The spindle that centres a turning bottle rack runs in two small ball bearings. This part holds them under a plate, true to the gear mesh. Datum: underside of the plate, on the rack's axis.

- Plate: 2.28 mm thick, with a reamed 18 mm hole on the axis and three 3.4 mm holes on a 24 mm circle. M3 × 8 button screws come from above.
- Bearings: two of 6 × 15 × 5 mm, stacked, their upper end at the datum.
- A rotating sleeve 8.5 mm across stands on the upper inner ring and must not rub.
- The part hangs through a 32 mm hole in the deck below, and goes in from above.
- The gears push the spindle sideways with 32 N, 13.8 mm above the datum.
- One a year.

What matters here is that the bearings sit true to the plate's reamed hole. So the housing is turned from aluminium bar, with one bore for both bearings and a spigot turned true to it. The spigot is 17.97 mm across and 2 mm long, a slip fit that stays inside the plate's thickness.

The gear force tips the spindle: 32 × 16.3 / 5 = 104 N on the lower bearing and 136 N on the upper. On a seat of 15 × 5 mm that is under 2 MPa. The bore is 0.006 mm under the bearings' 15 mm, for a light press.

A 13 mm throat at the top forms the shoulder. It catches only the outer ring and leaves 2.2 mm round the sleeve. The body is 31 mm across, to pass the deck's hole. Three M3 holes are tapped through, 3 mm clear of the bearing seat.

The model, in CadQuery:

```python
"""Bearing housing, with its lower end at z = 0; the underside of the plate is at z = 11."""

import cadquery as cq

SPIGOT_L = 2
BEARING_D = 15
BEARING_GRIP = 0.006
HOUSING_D, HOUSING_L, HOUSING_THROAT, HOUSING_SPIGOT_D, HOUSING_SCREW_R = 31, 11, 13, 18, 12


def turned(profile):
    """A profile of (radius, z), revolved."""
    return cq.Workplane("XZ").polyline(profile).close().revolve(360, (0, 0, 0), (0, 1, 0))


def spigot(d, z):
    """A slip fit in a reamed hole of the motor plate, from its tip down to its shoulder at z."""
    r = d / 2 - 0.015
    return [(r - 0.4, z + SPIGOT_L), (r, z + SPIGOT_L - 0.4), (r, z)]


HOUSING_PROFILE = [*spigot(HOUSING_SPIGOT_D, HOUSING_L), (HOUSING_D / 2, HOUSING_L), (HOUSING_D / 2, 0.5), (HOUSING_D / 2 - 0.5, 0)]
SEAT_R = (BEARING_D - BEARING_GRIP) / 2
HOUSING_BORE = [(SEAT_R + 0.4, 0), (SEAT_R, 0.4), (SEAT_R, HOUSING_L), (HOUSING_THROAT / 2, HOUSING_L)]

part = turned([*HOUSING_PROFILE, *HOUSING_BORE, (HOUSING_THROAT / 2, HOUSING_L + SPIGOT_L)])
screws = cq.Workplane("XY").polarArray(HOUSING_SCREW_R, 0, 360, 3).circle(3 / 2).extrude(HOUSING_L)

result = part.cut(screws)
```
